- Removable trim weight, hung in stacks of up to six under an underwater vehicle.
- Each must weigh 0.35 to 0.45 kg in seawater, so that trim can be set in small steps.
- Datum: midway between two M6 studs, which stand 24 mm apart along the hull and project 43 mm. Nuts, washers and lock nuts take 14 mm of that.
- A stack must slide at least 15 mm each way along the hull without coming off its studs.
- At the tightest station a sensor stands 103 mm from the datum on one side. On the other side 155 mm is free. Both limits hold with the stack slid fully over.
- The hull above is round, 300 mm in diameter; the plate starts 2 mm below it.
- Seawater and fresh water, handled on deck; 192 a year.

Six weights must fit in 43 − 14 = 29 mm of stud, so each can be 4 mm thick: 24 mm in all. Stainless steel 316 is dense and stands seawater. Laser cutting makes the whole shape from flat plate, and powder coating follows.

The outline is 200 x 80 with round ends, which leaves no corners to catch hands or weed. It is set 20 mm off the studs, with 80 mm on the short side and 120 mm on the long one. Slid 20 mm, the short end reaches 100 mm and clears the sensor by 3 mm; the long end reaches 140 mm.

One slot, 6.6 wide and 70.6 long, takes both studs and gives the 20 mm of travel each way. The plate's 56.7 cm³ weigh 0.45 kg in air and 0.40 kg in seawater.

CAD program (FreeCAD, mm):

```python
"""Keel plate."""

import FreeCAD as App
import Part
from FreeCAD import Vector

WEIGHT_T = 4
KEEL_PLATE, KEEL_PLATE_OFFSET, KEEL_SLIDE = (200, 80), 20, 20
KEEL_STUD_X = 12
CLEARANCE = {3: 3.4, 4: 4.5, 5: 5.5, 6: 6.6, 8: 9, 10: 11}


def make_slot(x, spacing, width, height):
    """Solid slot along x, centred on x, with its end arcs' centres spacing apart."""
    r = width / 2
    x0, x1 = x - spacing / 2, x + spacing / 2
    wire = Part.Wire([
        Part.LineSegment(Vector(x0, -r, 0), Vector(x1, -r, 0)).toShape(),
        Part.Arc(Vector(x1, -r, 0), Vector(x1 + r, 0, 0), Vector(x1, r, 0)).toShape(),
        Part.LineSegment(Vector(x1, r, 0), Vector(x0, r, 0)).toShape(),
        Part.Arc(Vector(x0, r, 0), Vector(x0 - r, 0, 0), Vector(x0, -r, 0)).toShape(),
    ])
    return Part.Face(wire).extrude(Vector(0, 0, height))


def make_keel_plate():
    """Hangs on two studs under the hull, with its long end away from the sensor."""
    length, width = KEEL_PLATE
    plate = make_slot(KEEL_PLATE_OFFSET, length - width, width, WEIGHT_T)
    slot = make_slot(0, 2 * (KEEL_STUD_X + KEEL_SLIDE), CLEARANCE[6], WEIGHT_T)
    return plate.cut(slot)


result = make_keel_plate()
Part.show(result)
```
